A hood is needed for the sensor head of a driverless truck. It covers a camera and the base of a scanner. Heights are from the head plate's top face, lengths from the scanner's axis.

- Head plate: 164 mm wide, front edge 80 ahead, 5 thick. It can carry supports for the hood.
- Scanner: base 64 across up to 50, then a window 57 across up to 96. Nothing may stand above 60 outside the window.
- Camera: reaches 84 ahead and about 55 below, and looks forward and down at 45°. Keep the front clear over a width of 100, up to 35 below the plate.
- Behind: the mast's crossbar, 67 back. The plate's flange, 126 wide, stands against it, 37 high. The post below is 130 wide.
- It lifts off upward for service. Indoors, 5 to 35 °C.
- 200 a year; tooling money is short.

I want one hood that a simple tool can make. It is moulded in ABS with 3 mm walls, in an aluminium tool, which is enough for 200 a year at this size.

To keep the tool to two halves, every opening faces the way it parts. The camera's window, 100 × 16 mm, is a notch in the lower edge. The gap for the post and the plate's flange is also open below, and widens downward. The scanner's 67 mm hole and four screw holes go straight through the roof. No side cores are needed.

The walls lean inward by 4 to 5°, from 182 mm wide at the bottom to 164 on top, so the hood releases easily. At the head plate it still clears the edges by 1.6 mm a side.

The roof's outer face lies at 53 and its screws' heads reach 55, which is under the scanner's view. Four M4 screws go down into pillars on the head plate, so the hood lifts off once they are out.

The scanner's base sets the size of its hole, not the narrower window. The roof's underside lies at 50, level with the top of the base, which is 64 across. A 60 mm hole would clear the window, but its rim would overlap the base by 2 mm all round. With no gap there, the screws could press the hood onto the scanner. The 67 mm hole clears the base by 1.5 mm a side.

The model, in CadQuery:

```python
"""Head cover. z is up from the floor, with the head plate's top face at 2169; y runs rearward from the truck's front, with the scanner's axis at 270."""

import math
import cadquery as cq

DEPTH = 345
SEAM = 1
SHELL_T = 3
POST_HALF = 65
HEAD_Z, HEAD_HALF, HEAD_TOP_HALF, HEAD_Y, HEAD_TOP_Y, HEAD_R = (2118, 2222), 91, 82, 165, 174, 5
HEAD_WINDOW = (100, 16)  # in its lower edge, before the camera
HEAD_SCREWS = [(71, 218), (71, 300)]
LIDAR_Y = 270
LIDAR_BASE = 64  # its top is level with the roof's underside, so the hole clears it
BULKHEAD_T = 8
WALL_Y = DEPTH - BULKHEAD_T
CROSSBAR_Z = (2171, 2206)
CLEAR = {3: 3.4, 4: 4.5, 5: 5.5, 6: 6.6, 8: 9, 10: 11, 12: 13.5, 16: 17.5}


def tan(degrees):
    return math.tan(math.radians(degrees))


def both(points):
    """The points and their mirror images; half an outline becomes a whole one."""
    return [*points, *((-u, v) for u, v in reversed(points))]


def across(y):
    """Sketch plane (x, z) at y; it extrudes to the front."""
    return cq.Workplane("XZ", origin=(0, y, 0))


def level(z):
    return cq.Workplane("XY", origin=(0, 0, z))


def head_body(inset, bottom):
    sections = []
    for z in (bottom, HEAD_Z[1] - inset):
        part = (z - HEAD_Z[0]) / (HEAD_Z[1] - HEAD_Z[0])
        half = HEAD_HALF + (HEAD_TOP_HALF - HEAD_HALF) * part - inset
        front = HEAD_Y + (HEAD_TOP_Y - HEAD_Y) * part + inset
        back = WALL_Y - SEAM - (z - HEAD_Z[0]) * tan(4) - inset
        sections.append(level(z).center(0, (front + back) / 2).rect(2 * half, back - front).val())
    body = cq.Workplane(obj=cq.Solid.makeLoft(sections, True))
    return body.edges("not <Z").fillet(HEAD_R - inset)


def make_head_cover():
    cover = head_body(0, HEAD_Z[0]).cut(head_body(SHELL_T, HEAD_Z[0] - 1))

    # open behind, round the post
    opening = both([(POST_HALF + 8, HEAD_Z[0] - 1), (POST_HALF + 1, CROSSBAR_Z[1] + 1)])
    cover = cover.cut(across(WALL_Y).polyline(opening).close().extrude(15))

    half, top = HEAD_WINDOW[0] / 2, HEAD_Z[0] + HEAD_WINDOW[1]
    window = (
        across(HEAD_Y)
        .polyline(both([(half + 3, HEAD_Z[0] - 1), (half, top)]))
        .close()
        .extrude(-2 * SHELL_T)
        .edges("|Y")
        .edges(">Z")
        .fillet(HEAD_R)
    )
    cover = cover.cut(window)

    roof = level(HEAD_Z[1])
    cover = cover.cut(roof.center(0, LIDAR_Y).circle((LIDAR_BASE + 3) / 2).extrude(-SHELL_T))
    screws = level(HEAD_Z[1]).pushPoints(both(HEAD_SCREWS)).circle(CLEAR[4] / 2).extrude(-SHELL_T)
    return cover.cut(screws)


result = make_head_cover()
```
